Please design the cover that closes the underside of a hobby servo and keeps its control board from dropping. Take the middle of the underside as datum, x toward the lead, z up, in mm.

It meets the case at z 3.4, where the case is 40.6 x 19.6 outside with walls of 0.9. Four 2 mm screws enter from below at (±18.1, ±7.6). Their heads, 3.4 across and 1.1 high, bear at z 1.4 and must stay above the underside. Round posts of 2.2 radius surround the screws above the joint.

The motor, 17 across at x −8.8, ends at z 2.01, and a 4 mm boss on it at z 1.41. The board is 17 wide, from x 1 to 17.8, with its underside at z 9.6. Ribs bear on its upper side at x 1.9 and 10.3, and its long edges are bare. The lead's grommet fills the middle of the +x end above the joint.

Dry use; 100,000 a year.

A shallow tray moulded in PA6-GF30 does both jobs in one piece.

The floor is 1 mm thick, which leaves 0.4 mm under the motor's boss. The four corners are sunk by 1.4 mm, so the screw heads end 0.3 mm above the underside.

Three lips locate the cover inside the case walls with about 0.07 mm of play. One stands at the motor end and rises 0.9 mm above the joint. The other two stand at the sides, from x 0.8 to 12, opposite both pairs of ribs. They rise to z 9.45, so the board can drop by only 0.15 mm. The lead's end has no lip, because the grommet is there. So only the screws keep the cover from shifting toward the lead, with 0.1 mm of play round each in its hole. Up to the joint each lip is one with the wall, which stiffens its root. The outer walls slope in by 7 degrees, and the mould opens in a straight pull.

The part in FreeCAD (millimetres):

```python
"""Bottom cover."""

import math

import FreeCAD as App
import Part
from FreeCAD import Vector

CASE_L, CASE_W, CASE_R = 41, 20, 1
LOWER_SEAM = 3.4
UPPER_SEAM = 27.2
SEAM_GROOVE = 0.15  # shadow line at the upper seam; the lower one lies where the wall turns in
DRAFT = 0.5
COVER_SLOPE = 7
EDGE_R = 0.3
RELIEF_H, RELIEF_R = 1.4, 2.3  # corners of the cover, sunk for the screw heads
THIN_WALL = 0.9
LEAST_WALL = 0.8
FLOOR_T = 1
RIB_T = 1.1
INSIDE_R = 0.6
FLOOR_R = 0.25
LIP_H, LIP_PLAY, END_LIP_L, SIDE_LIP_X, SIDE_LIP_L = 0.9, 0.1, 8, 6.4, 11.2  # the cover's lips lie inside the wall
SCREW_X = 18.1
SCREW_Y = 7.6
CLEAR_D = 2.2
LEAD_IN = 0.3
BOARD_T = 0.8
BOARD_TOP = 10.4
BOARD_PLAY = 0.15
BOARD_UNDER = BOARD_TOP - BOARD_T
BASE_INSET = (UPPER_SEAM - SEAM_GROOVE - LOWER_SEAM) * math.tan(math.radians(DRAFT))
BASE_L, BASE_W = CASE_L - 2 * BASE_INSET, CASE_W - 2 * BASE_INSET
CORNERS = [(sx * SCREW_X, sy * SCREW_Y) for sx in (-1, 1) for sy in (-1, 1)]


def edges_at(part, z):
    return [e for e in part.Edges if abs(e.CenterOfMass.z - z) < 1e-4]


def outline(corners, z, inset=0):
    """A wire through rounded right-angled corners (x, y, radius), listed counterclockwise, moved in by inset."""
    bends = []
    for i, (x, y, r) in enumerate(corners):
        last, following = corners[i - 1], corners[(i + 1) % len(corners)]
        before = Vector(x - last[0], y - last[1], 0).normalize()
        after = Vector(following[0] - x, following[1] - y, 0).normalize()
        turn = before.cross(after).z  # 1 at outer corners, -1 at inner ones
        inward = after - before
        p = Vector(x, y, z) + inward * (turn * inset)
        r -= turn * inset
        bends.append((p - before * r, p + inward * (r * (1 - math.sqrt(0.5))), p + after * r))
    edges = []
    for i, (start, middle, end) in enumerate(bends):
        edges.append(Part.LineSegment(bends[i - 1][2], start).toShape())
        edges.append(Part.Arc(start, middle, end).toShape())
    return Part.Wire(edges)


def extrude_drafted(corners, z, height, angle, end_r=0):
    """Extrudes an outline from z; its walls lean in by angle as they leave it, and its far end is rounded by end_r."""
    inset = abs(height) * math.tan(math.radians(angle))
    prism = Part.makeLoft([outline(corners, z), outline(corners, z + height, inset)], True, True)
    if end_r:
        prism = prism.makeFillet(end_r, edges_at(prism, z + height))
    return prism


def rounded_rectangle(x, y, length, width, radius):
    """Corners of a rounded rectangle centred on x, y."""
    return [(x + sx * length / 2, y + sy * width / 2, radius) for sx, sy in ((-1, -1), (1, -1), (1, 1), (-1, 1))]


def corner_blocks(radius):
    """Four blocks in the corners, each rounded to that radius about its screw."""
    return [
        rounded_rectangle(sx * (SCREW_X + radius), sy * (SCREW_Y + radius), 4 * radius, 4 * radius, radius)
        for sx in (-1, 1)
        for sy in (-1, 1)
    ]


def room(length, width, post_r):
    """The room inside a case part, less its four corner posts."""
    x, y = length / 2, width / 2
    px, py = SCREW_X - post_r, SCREW_Y - post_r
    return [
        (x, -py, INSIDE_R), (x, py, INSIDE_R), (px, py, post_r),
        (px, y, INSIDE_R), (-px, y, INSIDE_R), (-px, py, post_r),
        (-x, py, INSIDE_R), (-x, -py, INSIDE_R), (-px, -py, post_r),
        (-px, -y, INSIDE_R), (px, -y, INSIDE_R), (px, -py, post_r),
    ]


def lip(x, y, length, width, top, lead_in=0):
    """A drafted block of that length and width at the floor's top, rooted halfway down the floor."""
    root = FLOOR_T / 2
    lean = math.tan(math.radians(DRAFT))
    grow, inset = (FLOOR_T - root) * lean, (top - FLOOR_T) * lean
    x1, y1 = length / 2 + grow, width / 2 + grow
    x2, y2 = length / 2 - inset, width / 2 - inset
    # a wedge tapers along y, so it is stood up
    block = Part.makeWedge(-x1, root, -y1, -y2, -x2, x1, top, y1, y2, x2)
    block = block.rotated(Vector(0, 0, 0), Vector(1, 0, 0), 90).translated(Vector(x, y, 0))
    if lead_in:
        block = block.makeChamfer(lead_in, edges_at(block, top))
    return block


inner_l, inner_w = BASE_L - 2 * THIN_WALL, BASE_W - 2 * THIN_WALL
cover = extrude_drafted(
    rounded_rectangle(0, 0, BASE_L, BASE_W, CASE_R), LOWER_SEAM, -LOWER_SEAM, COVER_SLOPE, end_r=EDGE_R
)

# corner reliefs and screw holes
for block in corner_blocks(RELIEF_R):
    cover = cover.cut(extrude_drafted(block, 0, RELIEF_H, COVER_SLOPE))
for x, y in CORNERS:
    cover = cover.cut(Part.makeCylinder(CLEAR_D / 2, LOWER_SEAM, Vector(x, y, 0)))

# room for the motor's end
cover = cover.cut(
    extrude_drafted(
        room(inner_l, inner_w, RELIEF_R + LEAST_WALL), LOWER_SEAM, FLOOR_T - LOWER_SEAM, COVER_SLOPE, end_r=FLOOR_R
    )
)

# lips that locate the cover; those at the sides rise to keep the board on its ribs
lips = [lip((RIB_T + LIP_PLAY - inner_l) / 2, 0, RIB_T, END_LIP_L, LOWER_SEAM + LIP_H, LEAD_IN)]
for side in (-1, 1):
    y = side * (inner_w - RIB_T - LIP_PLAY) / 2
    lips.append(lip(SIDE_LIP_X, y, SIDE_LIP_L, RIB_T, BOARD_UNDER - BOARD_PLAY, LEAD_IN))

# up to the rim, each lip is one with the wall
lips.append(lip(-inner_l / 2, 0, THIN_WALL, END_LIP_L, LOWER_SEAM))
for side in (-1, 1):
    lips.append(lip(SIDE_LIP_X, side * inner_w / 2, SIDE_LIP_L, THIN_WALL, LOWER_SEAM))

result = cover.multiFuse(lips).removeSplitter()
Part.show(result)
```
